A gearbox has to slide sideways on a carriage so that its pinion can be set against a rack, then be clamped. Design the piece between them. Datum: the gearbox axis on the carriage's top; x is the sliding direction.

Gearbox: flange 116 mm square, pilot 110 × 4 mm, nose 85 mm in diameter reaching 12 mm below the flange, four 9 mm holes on a 130 mm circle at 45°. Carriage: M8 threads at x = ±71, y = ±42, for screws with 16 mm washers; 6 mm pins at x = ±71, y = 0, standing 10 mm high; below the nose it is open. To part the teeth the gearbox must move 6.5 mm.

The teeth push with 1,425 N along y and 550 N along x. Screws press on one edge to set the position. Indoors; 200 a year.

Sliding without turning is the point, so two guide slots, 6.1 wide and 20 long, run on the carriage's pins and allow 7 mm from the middle, enough for the 6.5 needed. They also back up the clamping screws, whose friction holds the 1,425 N along the rack. Four clamping slots, 9 × 22, take the M8 screws. In the working position the washers clear the gearbox's flange by 5 mm, room enough for setting; the screws come out before the teeth are parted.

The gearbox is centred in a 110 H8 seat, 5 deep for its 4 mm pilot, with a 90 mm bore below for the nose. At 12 mm thick the plate ends level with the nose, covers the 10 mm pins and gives the flange's M8 screws a full thread.

It measures 175 × 120. Outline, seat, slots and threads are milled from S235 in one set-up, which keeps the seat true to the slots.

The part in CadQuery (millimetres):

```python
"""Gearbox plate."""

from math import cos, radians, sin
import cadquery as cq

CLEARANCE_D = {3: 3.4, 5: 5.5, 6: 6.6, 8: 9, 10: 11}
EDGE_BREAK = 0.5
PLATE_W, PLATE_L, PLATE_T = 175, 120, 12
PLATE_M, PLATE_SLOT_L, PLATE_SLOT_SPAN, PLATE_SLOT_PITCH = 8, 22, 142, 84
GUIDE_SLOT_W = 6.1
GUIDE_SLOT_L = 20
PLATE_BORE, PLATE_RECESS = 90, 5
FLANGE_PCD = 130
FLANGE_M = 8
PILOT_D = 110
ON_FLOOR = (True, True, False)


def row(middle, pitch, count):
    return [middle + pitch * (k - (count - 1) / 2) for k in range(count)]


def grid(xs, ys):
    return [(x, y) for x in xs for y in ys]


def polar(r, angle):
    return r * cos(radians(angle)), r * sin(radians(angle))


def bolt_circle(d, start=45, count=4):
    return [polar(d / 2, start + k * 360 / count) for k in range(count)]


PLATE_SLOTS = grid(row(0, PLATE_SLOT_SPAN, 2), row(0, PLATE_SLOT_PITCH, 2))
GUIDE_SLOTS = grid(row(0, PLATE_SLOT_SPAN, 2), [0])

plate = (
    cq.Workplane("XY")
    .box(PLATE_W, PLATE_L, PLATE_T, centered=ON_FLOOR)
    .faces(">Z")
    .workplane(origin=(0, 0, PLATE_T))
    .cboreHole(PLATE_BORE, PILOT_D, PLATE_RECESS)  # takes the 110 pilot of a frame 120 gearbox
    .faces(">Z")
    .edges()
    .chamfer(EDGE_BREAK)
    .faces(">Z")
    .workplane(origin=(0, 0, PLATE_T))
    .pushPoints(bolt_circle(FLANGE_PCD))
    .hole(FLANGE_M)
    .pushPoints(PLATE_SLOTS)
    .slot2D(PLATE_SLOT_L, CLEARANCE_D[PLATE_M])
    .cutThruAll()
    .pushPoints(GUIDE_SLOTS)
    .slot2D(GUIDE_SLOT_L, GUIDE_SLOT_W)
    .cutThruAll()
)

result = plate
```
